The lid of a small electronics housing has to keep out dust and water jets (IP65). Design the seal between lid and rim.

- Rim of the housing: 43 mm square outside with 4 mm bevelled corners, 39 mm square inside with R4.5 corners. In the middle of one side a slot 4.5 wide and 0.9 deep is cut into its outer face.
- Lid: same outline. A spigot, 38.8 mm square with R4.5 corners, enters the housing. On the slotted side a tongue, 4.3 wide and 0.8 thick, runs down flush with the outer face.
- Two screws through the housing's sides fix the lid's height, so the faces stand 1.35 mm apart. They don't pull the lid down: a fitter presses it by hand while driving them.
- 5 to 40 °C, occasional grease.
- 250 a year, plus spares, as the lid is opened for service.

Because the screws only hold the lid and a thumb has to close it, the seal must be soft. Closed-cell foam doesn't soak up water and squeezes easily. A soft grade of chloroprene (CR) also stands occasional grease, in which EPDM would swell. The ring covers about 326 mm², so at an assumed 0.1 MPa the fitter presses with some 33 N.

It is 2 mm thick when free. In the 1.35 mm gap it is squeezed by about a third, which takes up unevenness in both faces.

The outline follows the 43 mm rim with its bevels. The opening matches the lid's 38.8 mm spigot, so the gasket slips onto the lid and stays there during assembly. That gives a band 2.1 mm wide. At the tongue a notch is cut from the outside only, and 1.3 mm of foam runs on unbroken behind it.

It is cut from sheet with a plotter's knife, which needs no cutting die for 250 pieces and spares. A laser would free hydrogen chloride from the chloroprene.

The model, in build123d:

```python
"""Lid gasket."""

from build123d import *

SQUARE, BEVEL = 43, 4  # outline of rim and lid
COVER_WALL = 2
COVER_CORNER_R = 4.5
COVER_ROOM = SQUARE - 2 * COVER_WALL
GASKET_T = 2
SLOT_W = 4.5
SLOT_DEPTH = 0.9
LID_PLAY = 0.1


def column_section(z=0):
    with BuildSketch(Plane.XY.offset(z)) as section:
        Rectangle(SQUARE, SQUARE)
        chamfer(section.vertices(), BEVEL)
    return section.sketch


LID_FIT = COVER_ROOM - 2 * LID_PLAY
TONGUE_W, TONGUE_T = SLOT_W - 2 * LID_PLAY, SLOT_DEPTH - LID_PLAY


def lid_tongue_outline():
    with BuildSketch() as outline:
        with Locations((SQUARE / 2, 0)):
            Rectangle(TONGUE_T, TONGUE_W, align=(Align.MAX, Align.CENTER))
    return outline.sketch


def lid_gasket_outline():
    with BuildSketch() as outline:
        add(column_section())
        RectangleRounded(LID_FIT, LID_FIT, COVER_CORNER_R, mode=Mode.SUBTRACT)
        add(lid_tongue_outline(), mode=Mode.SUBTRACT)
    return outline.sketch


with BuildPart() as gasket:
    extrude(lid_gasket_outline(), GASKET_T)

result = gasket.part
```
